When a cupboard door shuts, something under the head rail has to meet its top edge and carry a magnetic catch. Zero is the head's underside, the shut door's inner face and the catch's centre line. The head reaches 18 mm behind the door, and the door's top edge is 2.5 mm down. A strike plate on the door starts 6.5 mm down. The catch, 40 mm long with 3 mm ears, is held by two 3 × 25 mm screws, 15 mm to either side and 8.1 mm behind the door, which go on into the 22 mm head. A lock rod's guide begins 39 mm to the right. The catch pulls with 30 N, and children slam the door. The piece is indoors; 200 a year.

The thickness is caught between two neighbours. It must reach below the door's top edge at 2.5 mm, but stay above the strike plate at 6.5. At 6 mm it overlaps the door by 3.5 mm and clears the plate by 0.5.

The block is 50 mm long, which supports the whole 40 mm catch and stays 14 mm clear of the rod's guide. Its 18 mm width uses the full depth of the head behind the door.

Beech stands up to the slamming. The block is sawn from planed strip with the grain along it, drilled through twice at 3.4 mm in a jig, and left bare. The catch's own screws hold it: after 3 mm of ear and 6 of block, 16 mm of each bites into the head.

The part in CadQuery (millimetres):

```python
"""Door stop, the way up it is fitted.

x runs from the cupboard's outer side at the hinges, y back from the front of its frame,
z up from the block's underside. The brief's zero lies at (410.5, 22, 6).
"""

import cadquery as cq

STILE_W = 30
FRONT_T = 40
LOCK_SCREW = (3, 25)
CATCH_SCREW = LOCK_SCREW
CLEARANCE = {3: 3.4, 3.5: 4, 4: 4.5}
DOOR_GAP = 2.5
DOOR_T = 22
DOOR_X = STILE_W + DOOR_GAP
BUFFER_L, BUFFER_H, BUFFER_X = 50, 6, 378  # the block's length and height, and its middle's distance from the door's hinge edge
CATCH_W = 13
CATCH_PITCH = 30
POLE_PROUD = 0.8
STRIKE_T = 1.2
CATCH_HOLES = [(s * CATCH_PITCH / 2, (CATCH_W + POLE_PROUD) / 2) for s in (-1, 1)]
BUFFER_SCREWS = [(DOOR_X + BUFFER_X + x, DOOR_T + STRIKE_T + y) for x, y in CATCH_HOLES]

result = (
    cq.Workplane("XY", origin=(DOOR_X + BUFFER_X, DOOR_T, 0))
    .box(BUFFER_L, FRONT_T - DOOR_T, BUFFER_H, centered=(True, False, False))
    .faces(">Z")
    .workplane(origin=(0, 0, 0))
    .pushPoints(BUFFER_SCREWS)
    .hole(CLEARANCE[CATCH_SCREW[0]])
)
```
